- Carries the lower goods bay of a delivery robot: a plastic liner 278 wide and 330 deep, with 10 kg in it.
- Datum: lower edge of the liner's mouth, z = 0, y = 0 and running inward. The liner's underside rises by 1 degree toward the back.
- Uprights at both sides: flat faces at x = ±143.5, with M4 threads at y = 119 and 137, z = 22. Slots at their ends give them 2 mm of sideways play, and they are fixed there only after the shelf is screwed between them.
- A metal floor lies at z = -31.5. Nothing can be screwed to it here.
- Six M6 screws on that floor must stay reachable from above with a key: (±100, 97), (±100, 217), (±60, 291).
- A cable trunk runs below, near the back, beyond x = 85 on one side.
- A rear wall stands at y = 340.
- 2,000 a year, indoors, out of sight.

The uprights hold only at y = 119 to 137, well forward of the liner's back, so the shelf needs a third support. A leg bent down at the rear edge simply stands on the floor, 37 mm below. It is 130 mm wide and leaves the cable trunk free beside it.

The rest is a pan of 1.9 mm 5052-H32, laser-cut and bent. It lies tilted by 1 degree, so the liner lies flat on it. Side flanges 32 mm high meet the uprights and stiffen the long edges.

If only 100 mm of the depth carried the whole 100 N across the 287 mm width, the moment would be 100 x 287 / 8 = 3,590 N mm on 60 mm³, or 60 MPa. That is well below this alloy's yield.

Six 14 mm holes lie over the floor's screws, so the upper body can be unbolted without taking the shelf out. The pan starts 50 mm behind the mouth.

CAD program (OpenSCAD, mm):

```openscad
// Lower shelf, drawn level; in place it is turned by 1 degree about the x axis, rear end up.

$fn = 96;
eps = 0.01;

SIDES = [1, -1];
DRAFT = 1;
MEDIUM = 1.9;
THICK = 3.04;
CLEAR_M4 = 4.5;
PLATE_TOP = 35;
GUIDE_L = 167.5;
DECK_Z = PLATE_TOP + GUIDE_L;
DECK_TOP = DECK_Z + THICK;
RISER_H = 44.45;
RISER_BOLTS = 120;
TOWER_BOLTS = [
    for (x = [100, -100], s = SIDES) [x, -60 + s * RISER_BOLTS / 2],
    for (s = SIDES) [s * RISER_BOLTS / 2, 74]
];
FLOOR_Z = DECK_TOP + RISER_H;
FLOOR_TOP = FLOOR_Z + THICK;
POST_X = 168;
BAY_H = 272;
BAY_DEEP = 330;
BAY_Y = -217;
BAY_Z = 420.5;
CHANNEL_W = 49;
CHANNEL_Y = -112;
SHELF_X = POST_X - CHANNEL_W / 2;
SHELF_SCREW_Y = [-98, -80];
SHELF_SCREW_UP = 22;
TIP_R = 4;

// Section of a sheet with one square bend; its outside corner is at the origin and its inside radius is t.
module bent(height, t) {
    c = [-2 * t, 2 * t];
    step = 90 / 24;
    polygon(concat(
        [[-3 * t, 0]],
        [for (a = [-90:step:0]) c + 2 * t * [cos(a), sin(a)]],
        [[0, height], [-t, height]],
        [for (a = [0:-step:-90]) c + t * [cos(a), sin(a)]],
        [[-3 * t, t]]
    ));
}

// A flange with rounded tips, out along x and up along z.
// Origin: the middle of its outside corner; the sheet ends 2 t short of it.
module flange(width, height, t) {
    intersection() {
        rotate([90, 0, 0])
            linear_extrude(width + 2, center = true)
                bent(height + 1, t);
        translate([-3 * t - 1, 0, 0])
            rotate([90, 0, 90])
                linear_extrude(3 * t + 2)
                    hull() {
                        translate([-width / 2, -1])
                            square([width, 2]);
                        for (s = SIDES)
                            translate([s * (width / 2 - TIP_R), height - TIP_R])
                                circle(TIP_R);
                    }
    }
}

// A pan between the drive channels; its top lies on z = 0 and the liner's mouth at y = 0.
module shelf_pan(front, rear) {
    start = CHANNEL_Y - BAY_Y;
    width = 2 * SHELF_X - 4 * MEDIUM;
    difference() {
        union() {
            translate([-width / 2, front, -MEDIUM])
                cube([width, rear - front, MEDIUM]);
            for (side = [0, 1])
                mirror([side, 0, 0])
                    translate([SHELF_X, (start + rear) / 2 - 25, -MEDIUM])
                        flange(rear - start + 40, SHELF_SCREW_UP + 10, MEDIUM);
        }
        // the screws are level in place, so they slope against the shelf
        rotate([-DRAFT, 0, 0])
            for (y = SHELF_SCREW_Y)
                translate([0, y - BAY_Y, SHELF_SCREW_UP])
                    rotate([0, 90, 0])
                        cylinder(d = CLEAR_M4, h = 2 * SHELF_X + 2, center = true);
    }
}

leg = BAY_Z - BAY_H / 2 + BAY_DEEP * tan(DRAFT) - FLOOR_TOP;

difference() {
    shelf_pan(50, BAY_DEEP - 2 * MEDIUM);
    // the tower is unbolted through these
    for (p = TOWER_BOLTS)
        translate([p[0], p[1] - BAY_Y, -MEDIUM - eps])
            cylinder(d = 14, h = MEDIUM + 2 * eps);
}

// it stands on the floor plate
translate([0, BAY_DEEP, 0])
    rotate([180, 0, 90])
        flange(130, leg - 0.02, MEDIUM);
```
